- Lets a child work a small slide switch that sits inside a closed housing.
- Datum: centre of the window, on the inner face of the housing's rear wall.
- Wall 1.5 mm thick; window 5.6 mm wide and 4.4 mm high.
- Switch body: 5.4 mm inside the datum. Its 2 x 2 mm knob stands 4 mm out toward the wall, centred 0.5 mm below the window's centre, and moves 1 mm to each side.
- The circuit board's top is 2.9 mm below the centre; the housing's ceiling is 3.4 mm above it.
- The board, with its switch, rises into place from below after this part is in.
- Outside, two cable plugs stand 10 mm out of the wall. Their tops are 4.6 mm below the centre.
- It must not fall out. 5,000 a year.

The finger has to reach in above two projecting plugs, so the thumb piece stands 6 mm out of the wall. It is 3 x 4 mm and leaves 1.3 mm at each side of the window, enough for the 1 mm of travel.

Behind the wall, a flange of 12 x 5.2 x 1 mm keeps the slider captive. At either end of travel it still overlaps the window by 2.2 mm. It runs 0.2 mm off the wall and 0.3 mm above the board.

Inward, a fork takes the knob with 0.05 mm on each side, so little of the movement is lost. Its prongs are 4 mm long and 1.5 mm thick. Their inner edges are chamfered above and below, so that the knob finds its way in as the board rises.

It is a single ABS injection moulding. The mould parts at the flange, with the thumb piece in one half and the fork in the other.

The part in CadQuery (millimetres):

```python
"""Switch slider. Its flange's outer face lies at z = 0, 0.2 mm inside the datum on the wall's inner face.
Its thumb piece points to +z, +y is up, and its fork takes the switch's knob."""

import cadquery as cq

WALL = 1.5
DRAFT = 0.7
PLAY = 0.2
LEAD_IN = 0.3
ROOT_R = 0.6
KNOB = 2
KNOB_L = 4
SLIDER = (12, 5.2, 1)
THUMB = (3, 4, 7.7)


slot, half = KNOB / 2 + PLAY / 4, THUMB[1] / 2
prong = [(slot, LEAD_IN - half), (slot + LEAD_IN, -half), (slot + WALL, -half), (slot + WALL, half), (slot + LEAD_IN, half), (slot, half - LEAD_IN)]

flange = cq.Workplane("XY").rect(*SLIDER[:2]).extrude(-SLIDER[2]).edges("|Z").fillet(ROOT_R)
thumb = cq.Workplane("XY").rect(*THUMB[:2]).extrude(THUMB[2], taper=DRAFT).edges("not <Z").fillet(ROOT_R)
fork = (
    cq.Workplane("XY", origin=(0, 0, -SLIDER[2]))
    .polyline(prong)
    .close()
    .extrude(-KNOB_L, taper=DRAFT)
)
slider = flange.union(thumb).union(fork).union(fork.mirror("YZ"))

result = slider
```
